- One of four soft mounts that keep rotor vibration out of a drone's flight controller.
- It joins a 1.6 mm circuit board below to a 1.5 mm plate above, with 8 mm between their facing sides. Each has a 5 mm hole, in line.
- The four together carry 45 g.
- The rotors shake the craft at 70 to 130 Hz; the mounted controller should ring well below that, in every direction.
- It must go in and come out by hand, without glue, and hold through 3 g landings.
- Outdoor temperatures, and hot cars.
- 1,600 a year.

To ring near 40 Hz, 45 g needs (2π x 40)² x 0.045 = 2,800 N/m in all, or about 0.7 N/mm a mount. A solid rubber post of this height would be far stiffer, so the damper is a hollow ball.

It is silicone of 40 Shore A, which keeps its softness over a wide range of temperature. The ball is 11 mm across with a 0.6 mm wall, and narrows to 6.2 mm where it meets each board. I estimate 0.75 N/mm upright and less sideways, which gives about 41 Hz and 20 Hz; a shake test must confirm both.

A 5 mm neck at each end fills the hole, and an 8.5 mm button behind it holds by shape alone. The buttons squeeze through by hand because they are soft.

The lower end is open, with a 3.8 mm bore, so the piece can be moulded round a ball-ended core pin and blown off it with air. The upper button closes the other end.

The part in build123d (millimetres):

```python
"""Damper. Thin-walled silicone ball."""

from build123d import *

PLATE = 1.5
BOARD = 1.6
DAMPER_HOLE = 5
DAMPER_GAP = 8
DAMPER_HEAD, DAMPER_BELLY = (8.5, 1), 11
DAMPER_WAIST, DAMPER_WALL = 6.2, 0.6    # 40 Shore A, 0.75 N/mm each: 45 g on four of them rings at 41 Hz upright and 20 Hz across, under the rotors' 70 to 130


def damper_hollow(past=0):
    """The room in the damper: the ball less its wall, and a bore that is open below and shut by the upper button."""
    bulge = (DAMPER_BELLY - DAMPER_WAIST) / 2
    radius = (DAMPER_GAP ** 2 / 4 + bulge ** 2) / (2 * bulge)
    low, high = -BOARD - DAMPER_HEAD[1] - past, DAMPER_GAP + PLATE
    with BuildPart(mode=Mode.PRIVATE) as hollow:
        with BuildSketch(Plane.XZ):
            with Locations((DAMPER_BELLY / 2 - radius, DAMPER_GAP / 2)):
                Circle(radius - DAMPER_WALL)
            with Locations((0, DAMPER_GAP / 2)):
                Rectangle(DAMPER_BELLY, DAMPER_GAP - 2 * DAMPER_WALL, mode=Mode.INTERSECT)
            with Locations((0, low)):
                Rectangle(DAMPER_HOLE / 2 - DAMPER_WALL, high - low, align=(Align.MIN, Align.MIN))
            split(bisect_by=Plane.YZ)
        revolve(axis=Axis.Z)
    return hollow.part


def damper_outside():
    """A ball with a neck and a button at each end; z = 0 is the board's top."""
    head, lip = DAMPER_HEAD[0] / 2, DAMPER_HEAD[1]
    neck, waist = DAMPER_HOLE / 2, DAMPER_WAIST / 2
    low, high = -BOARD, DAMPER_GAP + PLATE
    with BuildPart(mode=Mode.PRIVATE) as outside:
        with BuildSketch(Plane.XZ) as section:
            with BuildLine():
                Polyline((waist, DAMPER_GAP), (neck, DAMPER_GAP), (neck, high), (head, high), (head, high + lip), (0, high + lip),
                         (0, low - lip), (head, low - lip), (head, low), (neck, low), (neck, 0), (waist, 0))
                ThreePointArc((waist, 0), (DAMPER_BELLY / 2, DAMPER_GAP / 2), (waist, DAMPER_GAP))
            make_face()
            fillet([v for v in section.vertices() if abs(v.X - head) < 1e-6 and not low - 0.1 < v.Y < high + 0.1], lip / 2)
        revolve(axis=Axis.Z)
    return outside.part


outside, hollow = damper_outside(), damper_hollow()
with BuildPart() as damper:
    add(outside)
    add(hollow, mode=Mode.SUBTRACT)

result = damper.part
```
